- Decorative outer face of a toy's side wheel, which should glow from a lamp behind the wheel.
- Datum: the wheel's axis and its flat outer face.
- The wheel is 52 mm across. Its 1.6 mm web has three 2.65 mm holes on a 21 mm radius, 120° apart.
- Six 10 mm light windows lie on a 13 mm radius, 60° apart, with each hole midway between two of them.
- The cap must not touch the floor as the wheel rolls.
- Room outward: 26 mm, set by the toy's width limit.
- It is the toy's widest point, so it meets table legs first.
- Number needed: 400,000 a year.

It has to pass light and take knocks, so I choose translucent polycarbonate, injection moulded as a hollow dome with its open side to the lamp.

Three 2.4 mm pegs drop into the wheel's holes. At 2.8 mm long they pass right through the 1.6 mm web, which gives glue a hold on both sides.

Six claws stand at the windows' angles, so the lamp shines into their roots. They rise 14 mm, well within the room, and are cored from behind so they don't become solid lumps that sink. A core that stopped at 8.2 mm would leave each tip solid, over 4 mm thick on walls of under 2 mm, and it would sink or hide a void. So the core goes on to 12 mm, narrowing to 1 x 2 mm at its end, which leaves 2 mm over it and 1.3 mm round it. The dome between them ends in a ribbed hub with a centre boss.

The outermost corners lie 25 mm from the axis. That is 1 mm inside the tread, so the cap stays off the floor.

CAD program (build123d, mm):

```python
"""Wheel cap."""

import math
from build123d import *

WALL = 1.6
DRAFT = 1
SIDE = Plane.XZ  # only slab's default; the cap's slabs lie on XY
WHEEL_D = 52
CAP_LOBES = 6
CAP_RIBS = 12
CAP_HUB_D = 21
CAP_HEIGHT = 9.5
CAP_CLAW_HEIGHT = 14
CAP_PEG_R = 21
CAP_PEG_D = 2.4


def inset(outline, by):
    """The outline moved inward, its corners mitred; by may give each side its own distance."""
    sides = list(zip(outline, [*outline[1:], outline[0]]))
    turn = math.copysign(1, sum(a[0] * b[1] - b[0] * a[1] for a, b in sides))
    normals = [Vector(a[1] - b[1], b[0] - a[0]).normalized() * turn for a, b in sides]
    steps = by if isinstance(by, list) else [by] * len(sides)
    corners = []
    for k, (x, y) in enumerate(outline):
        m, n, a, b = normals[k - 1], normals[k], steps[k - 1], steps[k]
        sine = m.cross(n).Z
        corners.append((x + (a * n.Y - b * m.Y) / sine, y + (b * m.X - a * n.X) / sine) if abs(sine) > 1e-6 else (x + a * m.X, y + a * m.Y))
    return corners


def lean(height, angle=DRAFT):
    return abs(height) * math.tan(math.radians(angle))


def oblong(x0, x1, y0, y1):
    return [(x0, y0), (x1, y0), (x1, y1), (x0, y1)]


def stroke(path, width):
    """The outline of a band along a line of points."""
    points = [Vector(p) for p in path]
    normals = [Vector(a.Y - b.Y, b.X - a.X).normalized() for a, b in zip(points, points[1:])]
    across = [(m + n) * (width / 2 / (1 + m.dot(n))) for m, n in zip([normals[0], *normals], [*normals, normals[-1]])]
    edge = [p + w for p, w in zip(points, across)] + [p - w for p, w in zip(points, across)][::-1]
    return [(p.X, p.Y) for p in edge]


def ring(outline, height, plane=Plane.XY):
    return [plane.from_local_coords((u, v, height)) for u, v in outline]


def skinned(*rings):
    """A flat-faced solid through rings of corners."""
    faces = [rings[0], rings[-1]]
    for low, high in zip(rings, rings[1:]):
        faces += [(low[k - 1], low[k], high[k], high[k - 1]) for k in range(len(low))]
    return Solid(Shell([Face(Wire.make_polygon(corners)) for corners in faces]))


def prism(outline, start, end, plane=Plane.XY, draft=DRAFT):
    """The outline extruded from one height to another, narrowing by the draft."""
    return skinned(ring(outline, start, plane), ring(inset(outline, lean(end - start, draft)), end, plane))


def cut(*tools):
    add(list(tools), mode=Mode.SUBTRACT)


def slab(outline, start, end, bevel, plane=SIDE):
    """A drafted plate with a bevel round its top."""
    shoulder = end - math.copysign(bevel, end - start)
    return skinned(ring(outline, start, plane), ring(inset(outline, lean(shoulder - start)), shoulder, plane), ring(inset(outline, bevel + lean(end - start)), end, plane))


def mound(rows, wall=0):
    """A mass through oblongs (z, front, back, half width); with a wall, the hollow under it."""
    drop = [1 if wall else 0, *[wall / 2] * (len(rows) - 2), wall]
    return skinned(*(ring(oblong(x0 + wall, x1 - wall, wall - half, half - wall), z - down) for (z, x0, x1, half), down in zip(rows, drop)))


def turned(profile, plane=Plane.XY):
    """A profile of (radius, height) revolved about the plane's normal."""
    return Solid.revolve(Face(Wire.make_polygon([plane.from_local_coords((r, 0, h)) for r, h in profile])), 360, Axis(plane.origin, plane.z_dir))


def polar(radius, angle, centre=(0, 0)):
    return centre[0] + radius * math.cos(math.radians(angle)), centre[1] + radius * math.sin(math.radians(angle))


def ray(centre, angle, start, end, width):
    """The outline of a bar that points away from a centre."""
    return stroke([polar(start, angle, centre), polar(end, angle, centre)], width)


def round_about(shape, count, axis=Axis.Z):
    return [shape.rotate(axis, 360 * k / count) for k in range(count)]


hub, rim = CAP_HUB_D / 2, WHEEL_D / 2 - 3.5
with BuildPart() as cap:
    add(turned([(0, 0), (rim, 0), (rim - 0.1, WALL), (rim - 3, WALL + 0.4), (hub + 2, CAP_HEIGHT - 3), (hub + 0.2, CAP_HEIGHT - 2.6), (hub, CAP_HEIGHT), (hub - 1.2, CAP_HEIGHT), (hub - 1.4, CAP_HEIGHT - 1), (0, CAP_HEIGHT - 0.2)]))
    add(round_about(slab([(rim - 4, -8), (WHEEL_D / 2 - 1.5, -5), (WHEEL_D / 2 - 1.5, 5), (rim - 4, 8)], 0, 3.2, 0.7, Plane.XY), CAP_LOBES))
    claw = [(1, 13, 24, 3.2), (9, 14.5, 22.5, 2.6), (CAP_CLAW_HEIGHT, 16, 19, 1.3)]
    add(round_about(mound(claw), CAP_LOBES))
    add(round_about(prism(ray((0, 0), 0, 4, hub - 1, 1.1), CAP_HEIGHT - 1.2, CAP_HEIGHT + 0.1, draft=5), CAP_RIBS))
    add(turned([(0, CAP_HEIGHT - 1), (4.8, CAP_HEIGHT - 1), (4.6, CAP_HEIGHT + 0.8), (3.4, CAP_HEIGHT + 0.8), (3.2, CAP_HEIGHT + 0.2), (2.1, CAP_HEIGHT + 0.2), (1.8, CAP_HEIGHT + 1.4), (0, CAP_HEIGHT + 1.4)]))
    cut(turned([(0, 0), (rim - 3, 0), (rim - 3.3, 0.5), (hub + 1.4, CAP_HEIGHT - 4.5), (hub - 1.3, CAP_HEIGHT - 4), (hub - 1.5, CAP_HEIGHT - 2.5), (0, CAP_HEIGHT - 1.6)]))
    cut(*round_about(mound([(0.5, 13, 24, 2.6), (8.9, 14.6, 22.4, 2.2), (13.4, 15.4, 20.2, 1.9)], 1.4), CAP_LOBES))  # the core reaches into the claws' tips, so that they don't sink
    with BuildSketch():
        with PolarLocations(CAP_PEG_R, CAP_LOBES // 2, 30):
            Circle(CAP_PEG_D / 2)
    extrude(amount=-2.8)

result = cap.part
```
